A toothed belt in a robot's hip reducer needs a roller on its smooth back to keep it tight. Ten a year are wanted.

- It turns on a fixed 8 mm journal, on two ball bearings 8 x 16 x 5. From the journal's shoulder at 0, the inner rings may reach to 11.
- The belt is 9 mm wide and runs from 1 to 10.
- The belt pulls up to 92 N and bends by 26 degrees round the roller, so the roller carries about 41 N.
- It turns at up to about 3,400 rpm, either way.
- A pulley's rim leaves a space 28 mm across round the journal.
- The rooms are dry, with some belt dust.

The roller is as small as its bearings allow. At 19 mm outside, over 16 mm bearings, the wall is only 1.5 mm. A plastic wall that thin would stretch under a press fit, so the roller is turned from aluminium 6061-T6, with seats 0.01 under the bearings' size.

It is 11 mm long. That gives the 9 mm belt a margin of 1 mm at each edge, and takes two 5 mm bearings with a 1 mm rib between them. The rib has a 14 mm bore, so it touches only the outer rings. Short lead-ins of 0.3 start the bearings straight.

At 19 mm it stays 4.5 mm clear of the pulley's rim, which leaves some room to move the journal when the belt is tightened.

CAD program (CadQuery, mm):

```python
"""Small idler."""

import cadquery as cq

IDLER_DS = (19, 32)
IDLER_LS = (11, 26)
B688 = (8, 16, 5)
METAL_PRESS = 0.01

k = 0

length, seat = IDLER_LS[k], B688[1] - METAL_PRESS
roller = (
    cq.Workplane("XY")
    .circle(IDLER_DS[k] / 2)
    .extrude(length)
    .faces(">Z")
    .workplane()
    .cboreHole(B688[1] - 2, seat, B688[2])
    .faces("<Z")
    .workplane()
    .hole(seat, B688[2])
    .faces("<Z or >Z")
    .edges(cq.selectors.RadiusNthSelector(0))
    .chamfer(0.3)
)

result = roller
```
